- Purpose: a spring that throws a switch handle down once its mechanism lets go.
- Datum: the handle's pivot axis; x forward, y up.
- It goes round a boss of 4 to 4.2 mm diameter.
- Fixed peg: 1.6 mm diameter, at (-3.5, 5.0).
- Peg on the handle: 1.6 mm, at (-4.6, 0.3) with the handle down. It swings 75 degrees anticlockwise to (-1.5, -4.3) with the handle up.
- Room along the axis: 2.4 mm between housing and handle.
- Torque: at least 2 N·mm with the handle down, but light enough for a finger to lift.
- Draw it as it stands with the handle down.
- 500,000 a year; ten in each product.

There is 2.4 mm of width, so the spring is a flat stack of thin turns: 0.35 mm spring steel wire, coiled on a mean diameter of 5 mm. With the handle down it has 4.9 turns at 0.38 mm pitch and is 2.2 mm wide.

Its rate is 206,000 x 0.35⁴ / (64 x 5 x 4.9) = 2 N·mm per radian. Fitted with 75 degrees of preload it gives 2.6 N·mm with the handle down, and about 5 N·mm with it up. The wire then sees some 1,200 MPa, which hard-drawn spring wire this thin can bear.

Lifting the handle winds the coil tighter. Its inside shrinks from 4.65 to about 4.4 mm and still clears the 4.2 mm boss.

The legs are straight, 6 and 4 mm long, and simply lie against the pegs. No hooks have to be formed or threaded on.

The part in CadQuery (millimetres):

```python
"""Open handle spring: as it stands with the handle down.
Z is the handle's pivot axis, but X points back and Y down: half a turn about Z from the brief's datum."""

from math import cos, pi, sin
import cadquery as cq

HANDLE_SWING = 75
HANDLE_SPRING_R = 2.5
HANDLE_SPRING_WIRE = 0.35
HANDLE_SPRING_PITCH = 0.38
HANDLE_SPRING_WIND, HANDLE_SPRING_LEGS = 1830, (6, 4)  # degrees; fixed and moving leg


def wound_wire(r, pitch, turns, d, legs):
    """A right-handed coil about Z that starts on +X, with a straight, level leg at each end."""
    steps = round(2 * turns)
    coil = []
    for k in range(steps):
        place = cq.Location((0, 0, pitch * turns * k / steps), (0, 0, 1), 360 * turns * k / steps)
        coil += cq.Wire.makeHelix(pitch, pitch * turns / steps, r).moved(place).Edges()

    ends = []
    for turn, side, leg in ((0, -1, legs[0]), (turns, 1, legs[1])):
        a = 2 * pi * turn
        end = cq.Vector(r * cos(a), r * sin(a), pitch * turn)
        level = cq.Vector(-sin(a), cos(a), 0) * side
        outward = (level + cq.Vector(0, 0, side * pitch / (2 * pi * r))).normalized()
        knee = end + (outward + level) * (d / 4)
        tip = knee + level * (leg - d / 2)
        ends.append((end, outward, knee, level, tip))

    (start, _, knee0, level0, tip0), (stop, outward1, knee1, _, tip1) = ends
    path = cq.Wire.assembleEdges(
        [
            cq.Edge.makeLine(tip0, knee0),
            cq.Edge.makeTangentArc(knee0, level0 * -1, start),
            *coil,
            cq.Edge.makeTangentArc(stop, outward1, knee1),
            cq.Edge.makeLine(knee1, tip1),
        ]
    )
    section = cq.Plane(origin=tip0, xDir=cq.Vector(0, 0, 1), normal=level0 * -1)
    return cq.Workplane(section).circle(d / 2).sweep(path)


wind = HANDLE_SPRING_WIND - HANDLE_SWING

result = wound_wire(HANDLE_SPRING_R, HANDLE_SPRING_PITCH, wind / 360, HANDLE_SPRING_WIRE, HANDLE_SPRING_LEGS)
```
